The sliding member of a tow-bar arm: it carries the car's push and pull while run out of the arm. All positions are from the axis of the coupling's 12 mm bolt.

- **Outer end:** the bolt passes through a round nut, 38 mm across, and through the rod inside it. The nut is tapped M20 × 2.5 from a flat 15 mm inward of the bolt.
- **Inner end:** a guide head has a 25.46 mm socket, 14 mm deep, whose floor is at 493.4 mm. Beyond it is an M20 × 2.5 thread, 27 mm deep, with a 4 mm cross pin 15 mm past the floor.
- **Between:** it slides and turns in a nylon bush and a wiper made for 1 in (25.4 mm).

Run out, the bush's middle is at 363 mm. The load is 9.6 kN, on a line that passes 20 mm off the axis there. Bare to salt and grit. 6,000 a year.

Bending at the bush governs: 9,600 × 20 / 1,609 + 9,600 / 507 = 138 MPa. Plain 304 would leave little in hand for a knock, so I take strain-hardened 304 bar with a yield of 550 MPa. Its bright surface suits the bush and resists salt without a coating that grit could scratch.

A tube would be lighter. With a 4 mm wall, though, its bore is 17.4 mm, wider than the 16.5 mm relief behind the M20 threads. The rod is solid.

Both ends are turned down to M20, with a relief so the nut and the head draw up tight on the full shoulder. At the inner end the full 25.4 mm enters the head's socket, so the thread is spared the bending. At the reliefs the pull is only 9,600 / 214 = 45 MPa.

The 4.1 mm cross hole is reamed with the guide head screwed tight, since a thread stops at no fixed angle. The 12.2 mm bolt hole has the same trouble: drilled beforehand, it can stand up to 90° off the hole in the tightened nut, and the bolt won't pass. So I have it spotted through the nut's own bolt hole with the nut screwed tight. The nut then comes off, and the hole is drilled 12.2 mm with the rod still clamped. The nut must stay off until the rod is through its bush, so each is marked, kept with its rod and screwed back to the same angle.

The part in FreeCAD (millimetres):

```python
"""Rod."""

import FreeCAD as App
import Part
from FreeCAD import Vector

ARM_FROM = -570
COLLAR_OUT = 30
MOUTH = ARM_FROM - COLLAR_OUT
HOOK_X = -410
ROD_D = 25.4
ROD_THREAD = 20
STROKE, LOCK_PLAY = 315, 1
HEAD_LONG = 50
INNER_END = 26
RELIEF_D = 16.5
PILOT = 14
CROSS_PIN = 4
CROSS_AT = 15
NUT_FLAT = 15
OUTER_END = 32
SHOULDER_BOLT = 12
STRAP_W = 50.8
ROD_IN = MOUTH - STRAP_W / 2  # the coupling's bolt with the rod pushed home
ROD_OUT = ROD_IN - STROKE
HEAD_OUT = HOOK_X - LOCK_PLAY - HEAD_LONG  # the guide head's outer end with the rod run out
ROD_LONG = HEAD_OUT + PILOT - ROD_OUT  # from that bolt to the shoulder in the guide head


def rod_end(long):
    """A threaded end as (radius, distance from its shoulder)."""
    r = ROD_THREAD / 2
    return [(ROD_D / 2, -0.5), (ROD_D / 2 - 0.5, 0), (RELIEF_D / 2, 0), (RELIEF_D / 2, 4), (r, 4), (r, long - 1.8), (r - 1.8, long)]


def cross_hole(x, d):
    """A drill of diameter d, upright through the rod at x."""
    return Part.makeCylinder(d / 2, ROD_D, Vector(x, 0, -ROD_D / 2))


profile = [
    (NUT_FLAT - OUTER_END, 0),
    *[(NUT_FLAT - x, r) for r, x in rod_end(OUTER_END)[::-1]],
    *[(ROD_LONG + x, r) for r, x in rod_end(INNER_END)],
    (ROD_LONG + INNER_END, 0),
]

points = [Vector(x, 0, r) for x, r in profile]
face = Part.Face(Part.makePolygon(points + points[:1]))
rod = face.revolve(Vector(0, 0, 0), Vector(1, 0, 0), 360)

rod = rod.cut(cross_hole(0, SHOULDER_BOLT + 0.2))  # spotted through its own nut, screwed tight
result = rod.cut(cross_hole(ROD_LONG + CROSS_AT, CROSS_PIN + 0.1))
Part.show(result)
```
